The tie rod turns each front wheel through an arm on its steering knuckle. One design must serve left and right: 400 a year.

Datum: the kingpin's axis, and the knuckle's mid-height along it. The knuckle's upper lug lies between 35 and 51 mm up. Its flat front flank is 22 mm ahead of the axis and runs from 20 mm inboard to about 56 mm outboard. The arm joins it there.

The tie rod's ball must sit 125 mm ahead, 24 mm outboard and 24 mm up, so that the inner wheel turns more than the outer. The ball is 16 mm wide, is held by an M12 bolt, and has a 6 mm spacer on each side.

The steering drive can put 3 kN sideways into one ball. The arm works in the open, ahead of the axle.

The ball and its spacer end 38 mm up, inside the height of the knuckle's lug. A flat plate can therefore run straight from lug to ball without a bend. At 10 mm thick it fills 38 to 48 mm, which leaves about 3 mm of lug above and below for fillet welds.

The 3 kN acts 103 mm from the weld, a moment of 309 N m. I make the root 54 mm wide, so the bending stress is 64 MPa. The ball hangs 19 mm below the plate's middle and also twists it, with about 65 MPa of shear near the eye. S355 carries both with a good margin and welds well.

The weld is the weak place. A square root edge would get only two 3 mm fillets, 50 mm long with a 2.1 mm throat. The 309 N m would put 177 MPa into them, nearly three times the plate's stress, and steering the other way reverses it. That is too much for a steering arm. The root's edge therefore has a 4 mm bevel at 45 degrees on both faces, filled by the weld under the fillets. With 8 mm of weld through the thickness the stress is about 93 MPa.

From the root the sides taper to a 16 mm radius round the 12.5 mm bolt hole.

The plate is symmetrical through its thickness, so turning it over makes the other hand. It is laser-cut, the hole is drilled and the bevels are milled.

CAD program (OpenSCAD, mm):

```openscad
/*
Steering arm, as fitted on the right.

x runs outboard and y ahead from the kingpin's axis; z runs up from the plate's underside, 38 mm above the knuckle's mid-height.
*/

$fn = 96;

THICK = 10;
PIVOT_HOLE = 12.5;
YOKE_W = 44;
ARM_L = 125;
ARM_OUT = 24;
BEVEL = 4;  // at 45 degrees on both faces of the root's edge, filled by the weld
eps = 0.01;

// The outline stretched round circles [x, y, radius].
module belt(circles) {
    hull()
        for (c = circles)
            translate([c[0], c[1]])
                circle(c[2]);
}

// Cuts the lower corner of the root's edge.
module root_bevel() {
    rotate([90, 0, 90])
        linear_extrude(100, center = true)
            translate([YOKE_W / 2, 0])
                polygon([
                    [-eps, -eps],
                    [BEVEL + eps, -eps],
                    [-eps, BEVEL + eps]
                ]);
}

difference() {
    linear_extrude(THICK)
        belt([
            [-10, YOKE_W / 2 + 2, 2],
            [40, YOKE_W / 2 + 2, 2],
            [ARM_OUT, ARM_L, 16]
        ]);

    translate([ARM_OUT, ARM_L, -eps])
        cylinder(d = PIVOT_HOLE, h = THICK + 2 * eps);

    root_bevel();
    translate([0, 0, THICK])
        mirror([0, 0, 1])
            root_bevel();
}
```
